- Carries the toe of a toy robot's boot over smooth floors. A driven wheel 62 mm behind it does the pushing.
- Datum: middle of its pin.
- Pin: 2 mm steel, fixed, 9 mm above the floor.
- Bosses of the boot hold the pin; their faces stand 5.2 mm to each side of the datum.
- Opening in the sole: 15.6 mm long, 11.6 mm wide. The sole is 1.5 mm above the floor.
- Load: about 1.1 N standing. When the robot turns on the spot, the toe is dragged sideways.
- House dust, no upkeep.
- 300,000 a year, two in each robot.

Turning drags the toe sideways, so the roller must slide as well as roll. A rubber tread would grip and fight the driven wheels. I mould the whole roller in acetal, which slips on the floor and runs on a steel pin without a bush.

The pin's height sets the diameter at 18 mm. The tread is crowned, 0.1 mm lower toward the sides, so it touches the floor near its middle and doesn't catch on an edge.

The hub is 10 mm long, which leaves 0.2 mm to the boss on each side and keeps the roller from tilting. Its bore is 2.2 mm, loose enough to turn under 1 N.

A solid disc would sink and take long to cool. A 1.6 mm web in the middle joins hub and rim, and both sides are hollow. The roller is the same on both faces, so it can be put in either way round, and the mould parts round the crown.

The model, in build123d:

```python
"""Roller."""

import math
from build123d import *

def slope(degrees):
    return math.tan(math.radians(degrees))


RIB_DRAFT = 0.6
LEAD_IN = 0.3
FIT = 0.1  # the hub's radius grows by this toward the web, and the tread's shrinks by it toward the sides
PLAY = 0.2  # in running fits
SHAFT_D = 2
SHAFT_BOSS_D = 4.4
ROLLER_D = 18
ROLLER_W = 10


def turned(profile, at=(0, 0)):
    """A profile of (radius, z), revolved about an upright axis."""
    return Solid.revolve(Face(Wire.make_polygon([(at[0] + r, at[1], z) for r, z in profile])), 360, Axis((*at, 0), (0, 0, 1)))


def bore(at, d, low, high, lead=LEAD_IN, waist=None):
    """A through hole with a lead-in at both ends; with waist, it is drafted both ways from that height."""
    ends = [d / 2 + (0 if waist is None else abs(z - waist) * slope(RIB_DRAFT)) for z in (low, high)]
    return turned([(0, low), (ends[0] + lead, low), (ends[0], low + lead), *([] if waist is None else [(d / 2, waist)]), (ends[1], high - lead), (ends[1] + lead, high), (0, high)], at)


r, half, hub = ROLLER_D / 2, ROLLER_W / 2, SHAFT_BOSS_D / 2 + 0.2
quarter = [(hub, half), (hub + FIT, 0.8), (r - 1.8, 0.8), (r - 1.6, half - 0.4), (r - 0.5, half - 0.4), (r - FIT, half - 0.9)]
with BuildPart() as roller:
    with BuildSketch(Plane.XZ):
        Polygon((0, half), *quarter, (r, 0), *((x, -z) for x, z in quarter[::-1]), (0, -half), align=None)
    revolve(axis=Axis.Z)
    add(bore((0, 0), SHAFT_D + PLAY, -half, half), mode=Mode.SUBTRACT)

result = roller.part
```
